An adjustable handle is locked by a lever that pulls an M10 bolt through its arm. The arm is a steel box tube, 30 mm wide along the bolt and 40 mm high, with 2 mm walls. Tightened often, the bolt would flatten it. We need a part inside the arm to prevent that.

- Clamping force: 6.5 kN along the bolt, many times a day.
- The side plates that press on the arm must touch the arm and this part together. Each plate has a curved slot, 11 mm wide, in which the bolt travels as the handle swings.
- The bolt passes through freely but should have little play, as it also stops the handle's swing.
- The part must stay in the arm when the bolt is out. The arm's hole may be up to 18 mm.
- 240 pieces a year, used indoors.

A tube round the bolt carries the clamping force straight from one side plate to the other. Its length equals the arm's width, 30 mm, so the plates meet sleeve and arm together and the thin walls are not bent in, as long as the sleeve's ends hold.

With a 10.2 mm bore and 18.06 mm outside, less the broken edges, each end face has 152 mm², but the plate's slot runs across it and leaves only 58 mm² in contact. The clamp presses on that with 112 MPa, about half the 235 MPa at which S235 yields. A sleeve of 15.06 mm would touch each plate with only 20 mm², at about 320 MPa, and its ends would be crushed.

The bore leaves the M10 bolt only 0.2 mm of play. The outside is a press fit in an 18 mm hole, which keeps the sleeve in place without the bolt and leaves 11 mm of the arm's side above and below. That hole is the largest allowed, and the arm's designer is asked for it. The sleeve is turned and drilled from bar, with its outer edges broken by 0.4 mm for pressing in.

CAD program (build123d, mm):

```python
"""Crush sleeve."""

from build123d import *

EDGE = 0.4
ARM_W = 30
CRUSH_D = 18  # the arm's hole; a thinner sleeve has too little end face beside the plates' slots
CRUSH_BORE = 10.2
PRESS = 0.06


def outline(points, plane=Plane.XY, corner=0):
    with BuildSketch(plane) as sketch:
        Polygon(*points, align=None)
        if corner:
            fillet(sketch.vertices(), corner)
    return sketch.sketch


def turned(*points, mode=Mode.ADD):
    """A body of revolution about Z from (diameter, z) corners."""
    revolve(outline([(d / 2, z) for d, z in points], Plane.XZ), Axis.Z, mode=mode)


def ring(d, inner, length, edge=EDGE, z=0):
    """A ring about Z with its outer edges broken."""
    turned((inner, z), (d - 2 * edge, z), (d, z + edge), (d, z + length - edge), (d - 2 * edge, z + length), (inner, z + length))


with BuildPart() as part:
    ring(CRUSH_D + PRESS, CRUSH_BORE, ARM_W)

result = part.part
```
